A toothed lever in a finger trainer needs a pivot pin. The lever turns on it in a plastic bush of 3 mm bore.

Two aluminium cheeks hold the pin. Measured from the far cheek's inner face:
- The far cheek is 4.85 mm thick and tapped M2.5 right through.
- The lever and its bush fill the first 4.2 mm on the near side.
- The near cheek begins there, with a 3 mm hole. A slot 5.5 mm wide is sunk into its outside, with its floor at 11.35 mm. The cheek's outer face is at 13.15 mm.

Nothing may stand out of either cheek, because the next finger is close by. The lever can load the pin sideways with up to 310 N when a finger is stiff. The pin must come out with an ordinary screwdriver. Four per device, 400 a year.

Both cheeks can support the pin, so it is a shoulder screw. The plain shoulder is 2.96 mm across, which runs freely in the bush, and 11.35 mm long. Its end seats on the far cheek just as the head meets the slot's floor, so tightening it can't pinch the lever.

The lever loads the pin in the middle of its 4.2 mm, 2.1 mm from the near cheek. In the far cheek only the thread holds the pin sideways, and it starts 1 mm deep, so the span is 5.2 mm. Taken as a simple beam, 310 N x 2.1 x 3.1/5.2 = 388 N mm, or about 150 MPa in the shoulder. The thread takes 310 N x 2.1/5.2 = 125 N. At 1 mm that bends the 1.9 mm neck with 125 N mm, or about 190 MPa, so the neck is the weakest place. Cold-drawn stainless 303 yields at about 400 MPa and stands that. It also resists disinfectant and turns easily.

The M2.5 end is 4.8 mm long and stops just inside the far cheek's outer face. Its first 1 mm is a 1.9 mm neck, which lets the shoulder seat squarely. The head is 5 mm across and 1.6 mm high, so it stays 0.2 mm below the near cheek's face. Its slot is 1 mm wide.

The pin is turned and threaded from bar, and the slot is milled.

The model, in FreeCAD:

```python
"""Lever pin."""

import FreeCAD as App
import Part
from FreeCAD import Vector

KNUCKLE_GAP = 4.15
FRONT_GAP = KNUCKLE_GAP
HEAD_SEAT = 7.2
PIN_D, PIN_PLAY, PIN_HEAD, PIN_HEAD_T, PIN_THREAD, PIN_NECK = 3, 0.04, 5, 1.6, 2.5, 1.9
PIN_SLOT_W, PIN_SLOT_DEPTH, RELIEF = 1, 0.8, 1


def turned(*half_section):
    """A round piece about Z, from its (radius, z) corners."""
    points = [Vector(r, 0, z) for r, z in half_section]
    face = Part.Face(Part.makePolygon(points + points[:1]))
    return face.revolve(Vector(0, 0, 0), Vector(0, 0, 1), 360)


shoulder, thread = HEAD_SEAT + FRONT_GAP, 4.8  # shoulder and thread; the shoulder's end seats at z = 0
head, r, m, neck = shoulder + PIN_HEAD_T, (PIN_D - PIN_PLAY) / 2, PIN_THREAD / 2, PIN_NECK / 2

blank = turned(
    (0, -thread), (m - 0.3, -thread), (m, 0.3 - thread), (m, -RELIEF), (neck, -RELIEF), (neck, 0), (r, 0), (r, shoulder),
    (PIN_HEAD / 2, shoulder), (PIN_HEAD / 2, head - 0.3), (PIN_HEAD / 2 - 0.3, head), (0, head),
)
slot = Part.makeBox(2 * PIN_HEAD, PIN_SLOT_W, 2 * PIN_SLOT_DEPTH,
                    Vector(-PIN_HEAD, -PIN_SLOT_W / 2, head - PIN_SLOT_DEPTH))
pin = blank.cut(slot)

result = pin
Part.show(result)
```
